Weld spatter and grinding dust must be kept off a profile rail on a robot's floor track, along a module 5,250 mm long. The next modules' covers follow on at both ends. The cover is fixed to the outer side of the rail's seat, a 25 mm thick steel bar. Take that side's top edge as the datum.

The rail's centre lies 65 mm inboard. The carriage passes with its sole plate from 4 mm inboard, 55 to 80 mm up, with bolt heads to 88 mm. Its side wall rises 69 mm inboard, and a drive cover passes over at 99 mm. Hand holes in the beam below start 64 mm under the datum and must stay open. People will step on the cover and knock it; it comes off for service. Yearly need: 200.

The carriage leaves a narrow path, so the cover is an angle that stands outside the sole plate and folds in over it. It is one fold in S235, 5 mm thick, laser-cut and painted.

The upright rests against the seat and rises to 96 mm, 3 mm under the passing drive cover. The lip's underside is then at 91 mm, 3 mm above the bolt heads. The lip reaches 65 mm inboard, as far as the rail's centre, and stops 4 mm short of the carriage wall. So it shields only the rail's outer half from above; the inner half stays open, because the carriage wall has to pass there.

Below, the edge ends 58 mm under the datum, 6 mm above the hand holes. Seventeen M6 screws at 300 mm pitch enter the seat's side at half its thickness. The first and last sit 224 mm from the cover's ends. They are reached from outside, so the cover comes off with the carriage in place.

The sheet is 5 mm thick because people step on it. A boot midway across the lip, 1,000 N at 32.5 mm, tips it inward about the seat's top edge with 32,500 N mm. Beside a screw, which sits 12.5 mm lower, about 35 mm of sheet carries this: 32,500 / (35 × 5² / 6) = 223 MPa, where S235 yields at 235 MPa. A 3 mm sheet would reach 620 MPa and bend there, and if it stayed tipped by only 2.5°, the lip's edge would cross its 4 mm gap and stand in the path of the carriage wall. The screw pitch is 300 mm, so that neighbours help. For this the seat's designer is asked for eight more M6 threads, midway between the nine at 600 mm pitch. The cover weighs 44 kg, so two people lift it off.

The cover is 5,248 mm long, 1 mm shorter than its module at each end. At the full 5,250 mm it would leave no gap to the next covers for cutting tolerance and paint.

CAD program (CadQuery, mm):

```python
"""Middle cover."""

import cadquery as cq

MID_MODULE = 5250
FOOT_T = 20
FOOT_Z = 10
BEAM_Z = FOOT_Z + FOOT_T
BEAM_H = 105
SEAT_T = 25
SEAT_TOP = BEAM_Z + BEAM_H + SEAT_T
COVER_T, COVER_LOW, COVER_TOP, COVER_LIP = 5, 102, 256, 70  # thick enough to step on
COVER_SCREW_IN, COVER_SCREW_PITCH = 225, 300  # from the module's end
COVER_GAP = 1  # left free at each end, toward the next cover
CLEAR = {3: 3.4, 4: 4.5, 5: 5.5, 6: 6.6, 8: 9, 10: 11, 12: 13.5, 16: 17.5, 20: 22}

length = MID_MODULE
low, top = COVER_LOW - SEAT_TOP, COVER_TOP - SEAT_TOP
lip = COVER_T - COVER_LIP
r = COVER_T  # inside bend radius
screws = (length - 2 * COVER_SCREW_IN) // COVER_SCREW_PITCH + 1

cover = (
    cq.Workplane("YZ")
    .moveTo(COVER_T, low)
    .lineTo(COVER_T, top - COVER_T - r)
    .tangentArcPoint((-r, top), relative=False)
    .lineTo(lip, top)
    .lineTo(lip, top - COVER_T)
    .lineTo(-r, top - COVER_T)
    .tangentArcPoint((0, top - COVER_T - r), relative=False)
    .lineTo(0, low)
    .close()
    .extrude(length / 2 - COVER_GAP, both=True)
)

screw_holes = (
    cq.Workplane("XZ", origin=(0, COVER_T, -SEAT_T / 2))
    .rarray(COVER_SCREW_PITCH, 1, screws, 1)
    .circle(CLEAR[6] / 2)
    .extrude(COVER_T)
)

result = cover.cut(screw_holes)
```
